- Yearly need: 400. The cap covers three motors at the back of a painting robot's upper arm.
- Datum: the housing's joint face, z = 0; x = y = 0 on the roll axis.
- Joint outline: x ±90, y −66 to 100, the front corners bevelled by 20 mm.
- M5 threads at (±82, −12), (±82, 58), (±50, 92) and (±49, −59), under a 1.2 mm gasket.
- Motors, 60 mm square, but round and Ø47 in their top 25 mm: two at (±40, 0) reach z = 66, one at (0, 61.5) reaches z = 74 and can slide 1.5 mm further back to tighten its belt. Plugs and cables leave upward and must turn back down.
- At the end of the elbow's travel a Ø40 urethane buffer meets the back of the cap at y = 98, z = 131. Full speed brings 67 J, and the buffer can give 12 mm before the cap meets the lower arm.
- Air at 2 kPa inside, overspray and solvent outside.

The motors fix the plan and their cables fix the height. At 140 mm, the cap leaves about 62 mm over the tallest motor for plugs and for cables turning back. The back wall stays nearly upright, since the rear motor comes within a few millimetres of it. It also runs high enough to meet the lower part of the buffer's face, nearly two thirds of it; the rest passes over the edge. The front leans back above the motors, where no depth is needed.

Two gaps would be too small if left as cast, since a sand casting can be out by a millimetre: 0.6 mm from the pockets of the screws at (±82, −12) to the front motors, and 0.8 mm from the back wall to the rear motor at the end of its slide. So flats are milled inside, along with the joint face and to a depth of 50 mm from it: at x = ±71.5 on those pockets and at y = 94.5 behind the rear motor. They give gaps of 1.5 mm and leave at least 3 mm of wall.

Air pressure asks little: 2 kPa on 180 × 166 mm is 60 N. The 5 mm wall is there for casting, and would be too weak for the buffer's blow. Stopping 67 J within 12 mm takes a peak of at least 2 × 67 / 0.012 = 11.2 kN, centred some 13 mm below the middle of the roof. If 65 mm of the wall's width carries it, the bending stress in 5 mm would be 6 × 11,200 × 13 / (65 × 5²) = 540 MPa, and A356 yields at about 165 MPa even in temper T6. So the back wall is thickened inwards to 12 mm between the pockets of the rear screws, from 80 mm above the joint face to the roof, and slopes back to 5 mm just below. The casting is treated to T6; the stress is then about 93 MPa. After a full-speed hit the cap should be inspected.

A356, sand-cast open side up round a hanging core, gives this deep shape without expensive tooling. An iron chill in the mould keeps the thick part of the back wall sound. The joint face and the flats are milled after the heat treatment. Eight M5 screws sit in recesses on 7 mm of metal, and the two front ones share one wide bay. Paint finishes the outside.

CAD program (FreeCAD, mm):

```python
"""Rear cap. Here z = 0 is the cap's own joint face, which the gasket holds 1.2 mm above the housing's."""

import math
import FreeCAD as App
import Part
from FreeCAD import Vector

STOCK = 3  # cast on to each machined face


def polar(r, angle):
    return r * math.cos(math.radians(angle)), r * math.sin(math.radians(angle))


def rounded(corners):
    """The circles (x, y, r) that round a polygon's corners (x, y, r), anticlockwise."""
    circles = []
    for a, b, c in zip(corners[-1:] + corners[:-1], corners, corners[1:] + corners[:1]):
        u = Vector(a[0] - b[0], a[1] - b[1], 0).normalize()
        v = Vector(c[0] - b[0], c[1] - b[1], 0).normalize()
        centre = Vector(b[0], b[1], 0) + (u + v) * (b[2] / v.cross(u).z)
        circles.append((centre.x, centre.y, b[2]))
    return circles


def outline(circles, z=0, inset=0):
    """The belt of tangents and arcs laid round the circles."""
    circles = [(x, y, r - inset) for x, y, r in circles]
    pairs = list(zip(circles, circles[1:] + circles[:1]))
    ways = [math.degrees(math.atan2(b[1] - a[1], b[0] - a[0]) - math.acos((a[2] - b[2]) / math.dist(a[:2], b[:2]))) for a, b in pairs]

    def rim(c, angle):
        x, y = polar(c[2], angle)
        return Vector(c[0] + x, c[1] + y, z)

    edges = []
    for k, (a, b) in enumerate(pairs):
        wrap = (ways[k] - ways[k - 1]) % 360
        edges.append(Part.Arc(*(rim(a, ways[k - 1] + wrap * t) for t in (0, 0.5, 1))).toShape())
        edges.append(Part.LineSegment(rim(a, ways[k]), rim(b, ways[k])).toShape())
    return Part.Wire(edges)


def loft(rows):
    """A ruled loft through rows of (height, outline, inset)."""
    return Part.makeLoft([outline(circles, z, inset) for z, circles, inset in rows], True, True)


def taper(circles, rows):
    """A loft through one outline at rows of (height, inset)."""
    return loft([(z, circles, inset) for z, inset in rows])


def rear_outline(half, fore, back, bevel):
    right = [(half - bevel, fore, 9), (half, fore + bevel, 9), (half, back, 14)]
    return rounded(right + [(-x, y, r) for x, y, r in right[::-1]])


# Rows of (height, outline, inset)
ROWS = [(-STOCK, rear_outline(90, -66, 100, 20), 0), (88, rear_outline(88, -61, 98, 20), 0), (96, rear_outline(87.8, -57, 97.8, 18), 0),
        (134, rear_outline(87, -29, 97, 9), 0), (140, rear_outline(87, -26, 97, 9), 5)]
# Screws (x, y, the way their groove opens), and screws that share one wide bay
SCREWS = [(82, -12, 0), (-82, -12, 180), (82, 58, 0), (-82, 58, 180), (50, 92, 90), (-50, 92, 90)]
BAY = [(-49, -59, -90), (49, -59, -90)]
CLEAR = 5.5  # M5
GROOVE = 6.5
FLANGE = 7
WALL = 5


def recesses(grow=0, flare=3):
    def ends(x, y, way):
        dx, dy = polar(30, way)
        return [(x, y, GROOVE + grow), (x + dx, y + dy, GROOVE + flare)]

    left, right = BAY
    return [ends(*screw) for screw in SCREWS] + [ends(*left) + ends(*right)[::-1]]


def cover_skin():
    top = ROWS[-1][0] + 1
    skin = loft(ROWS)
    for recess in recesses():
        skin = skin.cut(taper(recess, [(FLANGE + 2, 0), (top, -0.02 * top)]))
    return skin


def cover_room():
    rows = [(-STOCK - 5, ROWS[0][1], 0)]
    rows += [(z - WALL * (1 if z > ROWS[-1][0] - 7 else 0.45), c, i) for z, c, i in ROWS[1:]]
    room = loft([(z, circles, min(inset + WALL, min(c[2] for c in circles) - 1)) for z, circles, inset in rows])
    top = rows[-1][0] + 1
    for recess in recesses(4, 8):
        room = room.cut(taper(recess, [(-10, 0), (top, -0.02 * top)]))
    return room


# A356, treated to T6 before it is milled
BACKING = rounded([(44, 94, 2), (44, 104, 2), (-44, 104, 2), (-44, 94, 2)])  # thickens the back wall to 12 where the elbow's buffer hits
MOTOR_FLATS = [*([(x, -24, 8), (x, 0, 8)] for x in (63.5, -63.5)),  # at x = 71.5 on the pockets beside the front motors
               [(-30, 86.5, 8), (30, 86.5, 8)]]  # at y = 94.5 behind the rear motor

room = cover_room().cut(taper(BACKING, [(70, 0), (80, -8), (136, -9)]))

cover = cover_skin().cut(room)

# Joint face
cover = cover.cut(Part.makeBox(200, 200, STOCK + 2, Vector(-100, -80, -STOCK - 2)))

# Screw holes and their spot faces
for x, y, way in SCREWS + BAY:
    cover = cover.cut(Part.makeCylinder(CLEAR / 2, FLANGE + 2, Vector(x, y, 0)))
    cover = cover.cut(Part.makeCylinder(GROOVE - 0.5, 2, Vector(x, y, FLANGE)))

for slot in MOTOR_FLATS:
    cover = cover.cut(Part.Face(outline(slot)).extrude(Vector(0, 0, 50)))

result = cover
Part.show(result)
```
